Two cables leave a stage side by side through lanes in its underside. A tug on either must not reach the solder joints inside, and this part grips both.

Datum: midpoint of the rib between the lanes, on its face; x along the cables, z out of the base.

- Rib: 3.7 mm wide, M2 threads at (±3, 0), 5 mm deep.
- Lanes: centred at y = ±4.6, 5.5 mm wide, 4.2 mm deep.
- Cables: 4 mm, each in a rubber sleeve 5 mm in diameter and 12 mm long, from x = -4.5 to 7.5.
- A lid closes over it at z = 2.3.
- Room: 14.7 mm across the lanes; along x, from -6.3 to the end of the base at about 7.5.
- The grip must not depend on how hard the screws are driven.
- 400 a year.

One flat plate across both lanes is enough. It is laser-cut from 316 sheet, 1.9 mm thick, which leaves 0.4 mm under the lid.

The plate seats metal to metal on the rib. The lanes are 4.2 mm deep and the sleeves 5 mm thick, so each is squeezed by 0.8 mm, or 16 %, however hard the screws are driven.

At 14 mm wide it covers practically the full width of both sleeves and keeps 0.35 mm of play each side. At 12 mm long it reaches from x = -6 to 6 and grips 10.5 mm of each sleeve; the last 1.5 mm stands out past the plate, toward the end of the base.

Both screws sit on the centre line, over the rib, where there is metal for their threads. They are countersunk so that their heads stay clear of the lid. The pull that the cables withstand is still to be tested.

The part in OpenSCAD (millimetres):

```openscad
// Cable clamp.

$fn = 96;

SHEET = 1.9;
M2_CLEAR = 2.4;
M2_SINK = 4.5;
CLAMP_SIZE = [12, 14];
CLAMP_CORNER = 1.5;
CLAMP_HOLE_XS = [-3, 3];

eps = 0.01;

module rounded_rectangle(size, r) {
    offset(r = r)
        square([size[0] - 2 * r, size[1] - 2 * r], center = true);
}

// Cutter for an M2 screw with a 90 degree countersink at the top of the sheet.
module sunk_hole() {
    sink_depth = (M2_SINK - M2_CLEAR) / 2;
    rotate_extrude()
        polygon([
            [0, -eps],
            [M2_CLEAR / 2, -eps],
            [M2_CLEAR / 2, SHEET - sink_depth],
            [M2_SINK / 2 + eps, SHEET + eps],
            [0, SHEET + eps]
        ]);
}

// A piece of sheet, countersunk from above for M2 screws.
module sunk_plate(holes) {
    difference() {
        linear_extrude(SHEET)
            children();
        for (p = holes)
            translate(p)
                sunk_hole();
    }
}

sunk_plate([for (x = CLAMP_HOLE_XS) [x, 0, 0]])
    rounded_rectangle(CLAMP_SIZE, CLAMP_CORNER);
```
